A removable disc, 110 mm in diameter and 2 mm thick, fills the round recess of a microscope stage and supports dishes from 35 mm upward close to the light axis at its centre. It rests on a ledge outside 50 mm radius, and a 2.5 mm pin that stands 1 mm above the ledge, 52.5 mm to the right, fits a 2.9 mm blind hole and keeps it from turning. Objectives are changed beneath it: at the top of focus their tips, 13 mm wide and 19.4 mm at the disc's underside, stand 4 mm above that underside and sweep an arc of 36 to 38 mm radius about a point 36 mm left of the light axis, sinking wholly below the disc some 57° to either side; 3,000 are made a year, and medium and ethanol get on them.

The disc must hold small vessels, yet let objectives pass through its plane. It is laser-cut from 2 mm stainless 304 sheet, since it meets salty medium and is lifted out for washing, and is painted dark.

The opening is a kidney, not a round hole. A round one would have to take in the whole swing of the tips, about 60 mm across, and a 35 mm dish would fall through. The kidney is 24 mm wide and follows an arc of 38 mm radius about a point 38 mm left of the axis, 38° to either side. On the light axis it leaves 2.3 mm on both sides of the objective, and puts 5.5 mm of metal under a centred 35 mm dish on either side. At the ends of the arc the round caps clear the tips until they have sunk below the disc.

A kidney 28 mm wide on an arc of 40 mm radius about the same point would be too wide on the right: its edge would lie 16 mm from the light axis. The centred 35 mm dish would lap that edge by only 1.5 mm, and if it were moved further to the left it would tip into the opening.

The pin's hole is 1.2 mm deep, which clears the 1 mm pin and leaves 0.8 mm of metal above it, so the top has no pit where medium could collect. It is milled with a flat floor after the laser cutting, as the point of a common 118° drill would go 0.87 mm deeper and break through the top.

The model, in build123d:

```python
"""Stage insert."""

from build123d import *

Z = Vector(0, 0, 1)
CUT = Mode.SUBTRACT


class Drill:
    """A hole. With a pitch it is tapped to its depth, and the core hole goes three pitches further."""
    def __init__(self, at, along, d, depth, pitch=0, sink=0, fit=False, flat=False):
        self.at, self.along, self.d, self.depth = at, along, d, depth
        self.pitch, self.sink, self.fit, self.flat = pitch, sink, fit, flat


def holes(places, along, d, depth, **how):
    return [Drill(Vector(p), along, d, depth, **how) for p in places]


INSERT_D = 110
INSERT_T = 2
INSERT_KEY = (52.5, 0)


def rod(at, along, d, length):
    return Solid.make_cylinder(d / 2, length, Plane(at, z_dir=along))


def drill(drills):
    """Cuts the holes from the piece that is being built."""
    for h in drills:
        add(rod(h.at, h.along, h.d, h.depth), mode=CUT)
        if h.pitch:
            add(rod(h.at, h.along, round(h.d - h.pitch, 1), h.depth + 3 * h.pitch), mode=CUT)
        if h.sink:
            add(Solid.make_cone(h.sink / 2, h.d / 2, (h.sink - h.d) / 2, Plane(h.at, z_dir=h.along)), mode=CUT)


INSERT_KEY_HOLE = holes([(*INSERT_KEY, 0)], Z, 2.9, 1.2, flat=True)
drills = INSERT_KEY_HOLE

with BuildPart() as part:
    with BuildSketch():
        Circle(INSERT_D / 2)
        with Locations((-38, 0)):  # the kidney follows the swing of the objectives
            SlotArc(Edge.make_circle(38, start_angle=-38, end_angle=38), 24, mode=CUT)
    extrude(amount=INSERT_T)
    drill(drills)

result = part.part
```
